- One side of a tracked robot's frame: it joins the wheels and the drive motor to the deck.
- Datum: the floor under the middle wheel; y to the rear, z up. The outer face is upright.
- Wheels on M4 screws at (y, z) = (-107, 58), (-56, 31), (0, 31) and (56, 31). The rear one, at z = 33, must adjust from y = 107 to 113 to tension the track.
- A wheel can press up with 32.5 N, 30 mm outside the outer face.
- Gearmotor against the inner face at (-24, 79): pilot 7 mm, two M3 holes 17 apart along y, torque up to 0.93 N m.
- Deck underside at z = 108. Its M3 screws lie 10 mm inboard of the outer face at y = -54.5, -23.5, 42.5 and 73.5; payload screws come through 15 mm inboard at y = -47, -30.5, 49.5 and 66.
- Circuit board inside, on four posts with 4.2 mm shanks at y = 1 and 73, z = 44 and 84.
- At least 15 mm clear of the floor. 2,000 a year.

A wheel loads the plate with 32.5 × 30 = 975 N mm. The worst place is the front axle, where the plate is only about 16 mm wide and this moment twists it. Less the axle's hole, 2 mm sheet sees 3 × 975 / (11.7 × 2²) = 62 MPa of shear; aluminium 5052-H32 yields at about 110 in shear. A track jammed in reverse pulls that axle back with about 70 N. Just behind the wheel's stand-off, where the plate is 22 mm wide, this bends it with 6 × 70 × 30 / (22 × 2²) = 143 MPa, against a yield of about 190.

The outline is laser cut, with a nose out to the front axle and a tail to the rear one. The lower edge runs 18 mm above the floor. Axle holes are 4.3 mm; the rear one is a slot with 6 mm of travel. A 7.3 mm hole centres the motor's pilot.

Two tabs, each 50 mm long, bend inward under the deck at a 2 mm radius. They reach 20 mm in from the outer face, so payload screws pass through 4 mm holes and their nuts have a seat.

The posts' 4.2 mm holes suit self-clinching stand-offs. A small grid of 2.5 mm holes takes accessories. The plate is anodised.

CAD program (build123d, mm):

```python
"""Left side plate. Carries the driver board."""

import math
from functools import cache
from build123d import *

SHEET = 2
BEND_R = 2
M3_CLEAR = 3.4
M4_CLEAR = 4.3
DECK_TOP = 110
DECK_Y = 9.5
DECK_SCREW_X, DECK_SCREW_YS = 68, (-64, -33, 33, 64)
DECK_TAB_QUADS = [(63, 40), (63, 56.5)]  # these lie over the side plates' tabs
DECK_PILOT_D = 2.5
PLATE_X = 78  # outer face
PLATE_FRONT, PLATE_REAR, PLATE_BOTTOM = -64, 83, 18
TAB_L = 50
TAB_W, TAB_CLEAR = 20, 4  # a payload's screws pass through the tabs too, and their nuts seat on them
NOSE_R, NOSE_ROOT, CHIN_Y = 8, 80, -62
TAIL_ROOT, TAIL_END, TAIL_TOP, TAIL_R, NOTCH_R = 58, 122, 42, 9, 4
TENSION_SLOT = 6  # the rear axle's travel takes up a link and a half
VENT_Y, VENT_Z, VENT_L, VENT_W, VENT_ANGLE, VENT_PITCH, VENT_GROUP_PITCH = -18, 50, 14.5, 2.6, 106, 8, 50
GRID_AT, GRID_PITCH, GRID_COUNT = (30, 84), (8, 7), (6, 2)  # holes for accessories
CLINCH_D = 4.2  # drilled for an M3 self-clinching stand-off
AXLE_Z, AXLE_PITCH = 31, 56
FRONT_AXLE = (-107, 58)
REAR_SLOT = (110, 33)
DRIVE_AXIS = (-24, 79)
LINKS, PITCH = 80, 7.7
TRACK_SAG, GROUND_LEAD = 4, 2.8  # the upper run hangs a little; the lower one leaves the floor just beyond the wheels
KNUCKLE_R = 1.7
WHEEL_D = 50
TEETH = 20
PITCH_R = PITCH / 2 / math.sin(math.pi / TEETH)
SPROCKET_ANGLE = 105  # of the marked spoke, from +y toward +z
MOTOR_HOLES = 17
PILOT_HOLE = 7.3
BOARD_AT = (37, 64)
BOARD_HOLES = (40, 72)


def polar(r, degrees, about=(0, 0)):
    return about[0] + r * math.cos(math.radians(degrees)), about[1] + r * math.sin(math.radians(degrees))


def tangent(a, b):
    """Direction of the outward normal where a band runs anticlockwise from circle a to circle b."""
    dy, dz = b[0] - a[0], b[1] - a[1]
    return math.degrees(math.atan2(dz, dy) - math.acos((a[2] - b[2]) / math.hypot(dy, dz))) % 360


def hinges_for(rear_y):
    """The track's pins, from the sprocket forward and round, with the rear axle at rear_y; the last should meet the first."""
    flat = WHEEL_D / 2 + KNUCKLE_R
    wrap = math.hypot(flat, PITCH / 2)
    rounds = [(*DRIVE_AXIS, PITCH_R), (*FRONT_AXLE, wrap), (-AXLE_PITCH - GROUND_LEAD, AXLE_Z, flat),
              (AXLE_PITCH + GROUND_LEAD, AXLE_Z, flat), (rear_y, REAR_SLOT[1], wrap), (*DRIVE_AXIS, PITCH_R)]
    path, angle = [], SPROCKET_ANGLE - 360 / TEETH
    for a, b in zip(rounds, rounds[1:]):
        leave = tangent(a, b)
        path += [polar(a[2], angle + (leave - angle) % 360 * k / 200, a) for k in range(200)]
        start, end, sag = polar(a[2], leave, a), polar(b[2], leave, b), TRACK_SAG * (a is rounds[-2])
        path += [polar(-sag * math.sin(math.pi * k / 200) ** 2, leave, [u + (v - u) * k / 200 for u, v in zip(start, end)]) for k in range(200)]
        angle = leave
    path += [polar(PITCH_R, angle + k / 4, DRIVE_AXIS) for k in range(720)]
    pins = [path[0]]
    for a, b in zip(path, path[1:]):
        near, far = math.dist(a, pins[-1]), math.dist(b, pins[-1])
        if far >= PITCH and len(pins) <= LINKS:
            pins.append(tuple(u + (v - u) * (PITCH - near) / (far - near) for u, v in zip(a, b)))
    return pins


def tensioned():
    """The rear axle is slid back in its slot until the track closes."""
    slack, taut = REAR_SLOT[0] - TENSION_SLOT / 2, REAR_SLOT[0] + TENSION_SLOT / 2
    for _ in range(20):
        middle = (slack + taut) / 2
        pins = hinges_for(middle)
        slack, taut = (middle, taut) if pins[-1][0] < pins[0][0] else (slack, middle)
    return middle, pins[:LINKS]


REAR_Y, HINGES = tensioned()
AXLES = [FRONT_AXLE, *[(k * AXLE_PITCH, AXLE_Z) for k in (-1, 0, 1)], (REAR_Y, REAR_SLOT[1])]
TAB_ROOT = DECK_TOP - 2 * SHEET - BEND_R
TAB_YS = (PLATE_FRONT + TAB_L / 2, PLATE_REAR - TAB_L / 2)
TAB_FLAT = TAB_W - SHEET - BEND_R
TAB_START_X = PLATE_X - SHEET - BEND_R
BOARD_POSTS = [(BOARD_AT[0] + along * BOARD_HOLES[1] / 2, BOARD_AT[1] + up * BOARD_HOLES[0] / 2) for along in (-1, 1) for up in (-1, 1)]


@cache
def plate_face():
    """The upright of a side plate, up to its tabs' bend; the sketch's x and y are the robot's y and z."""
    nose = (*FRONT_AXLE, NOSE_R)
    nose_top = polar(NOSE_R, tangent((PLATE_FRONT, NOSE_ROOT, 0), nose), nose)
    nose_low = polar(NOSE_R, tangent(nose, (CHIN_Y, PLATE_BOTTOM, 0)), nose)
    gap = (PLATE_FRONT + TAB_L, PLATE_REAR - TAB_L)
    with BuildSketch() as face:
        with BuildLine():
            Polyline(nose_low, (CHIN_Y, PLATE_BOTTOM), (TAIL_END, PLATE_BOTTOM), (TAIL_END, TAIL_TOP), (PLATE_REAR, TAIL_ROOT), (PLATE_REAR, TAB_ROOT),
                     (gap[1], TAB_ROOT), (gap[1], TAB_ROOT - SHEET / 2), (gap[0], TAB_ROOT - SHEET / 2), (gap[0], TAB_ROOT),
                     (PLATE_FRONT, TAB_ROOT), (PLATE_FRONT, NOSE_ROOT), nose_top)
            ThreePointArc(nose_top, polar(NOSE_R, 180, nose), nose_low)
        make_face()
        fillet(face.vertices().group_by(Axis.X)[-1], TAIL_R)
        fillet([face.vertices().sort_by_distance((*at, 0))[0] for at in ((PLATE_REAR, TAIL_ROOT), (PLATE_FRONT, NOSE_ROOT), (CHIN_Y, PLATE_BOTTOM))], NOTCH_R)
        with Locations(AXLES[:-1]):
            Circle(M4_CLEAR / 2, mode=Mode.SUBTRACT)
        with Locations(REAR_SLOT):
            SlotCenterToCenter(TENSION_SLOT, M4_CLEAR, mode=Mode.SUBTRACT)
        with Locations(DRIVE_AXIS):
            Circle(PILOT_HOLE / 2, mode=Mode.SUBTRACT)
            with GridLocations(MOTOR_HOLES, 1, 2, 1):
                Circle(M3_CLEAR / 2, mode=Mode.SUBTRACT)
        with Locations((VENT_Y, VENT_Z)), GridLocations(VENT_GROUP_PITCH, 1, 3, 1), GridLocations(VENT_PITCH, 1, 3, 1):
            SlotOverall(VENT_L, VENT_W, rotation=VENT_ANGLE, mode=Mode.SUBTRACT)
        with Locations(GRID_AT), GridLocations(*GRID_PITCH, *GRID_COUNT):
            Circle(DECK_PILOT_D / 2, mode=Mode.SUBTRACT)
    return face.sketch


@cache
def tabs_face():
    """Both tabs beyond their bend; they point toward +y."""
    with BuildSketch() as face:
        with Locations([(y, TAB_FLAT / 2) for y in TAB_YS]):
            Rectangle(TAB_L, TAB_FLAT)
        fillet(face.vertices().group_by(Axis.Y)[-1], 1)
        with Locations([(DECK_Y + y, TAB_START_X - DECK_SCREW_X) for y in DECK_SCREW_YS]):
            Circle(M3_CLEAR / 2, mode=Mode.SUBTRACT)
        with Locations([(DECK_Y + way * y, TAB_START_X - x) for x, y in DECK_TAB_QUADS for way in (1, -1)]):
            Circle(TAB_CLEAR / 2, mode=Mode.SUBTRACT)
    return face.sketch


@cache
def side_plate():
    """Inner face at x = 0; the tabs point to -x."""
    with BuildPart() as plate:
        extrude(Plane.YZ * plate_face(), SHEET, dir=(1, 0, 0))
        with BuildSketch(Plane.XY.offset(TAB_ROOT)):
            with Locations([(SHEET / 2, y) for y in TAB_YS]):
                Rectangle(SHEET, TAB_L)
        revolve(axis=Axis((-BEND_R, 0, TAB_ROOT), (0, -1, 0)), revolution_arc=90)
        extrude(Plane((-BEND_R, 0, TAB_ROOT + BEND_R), (0, 1, 0), (0, 0, 1)) * tabs_face(), SHEET, dir=(0, 0, 1))
    return plate.part


with BuildPart() as plate:
    add(side_plate())
    with BuildSketch(Plane.YZ), Locations(BOARD_POSTS):
        Circle(CLINCH_D / 2)
    extrude(amount=SHEET, mode=Mode.SUBTRACT)

result = plate.part
```
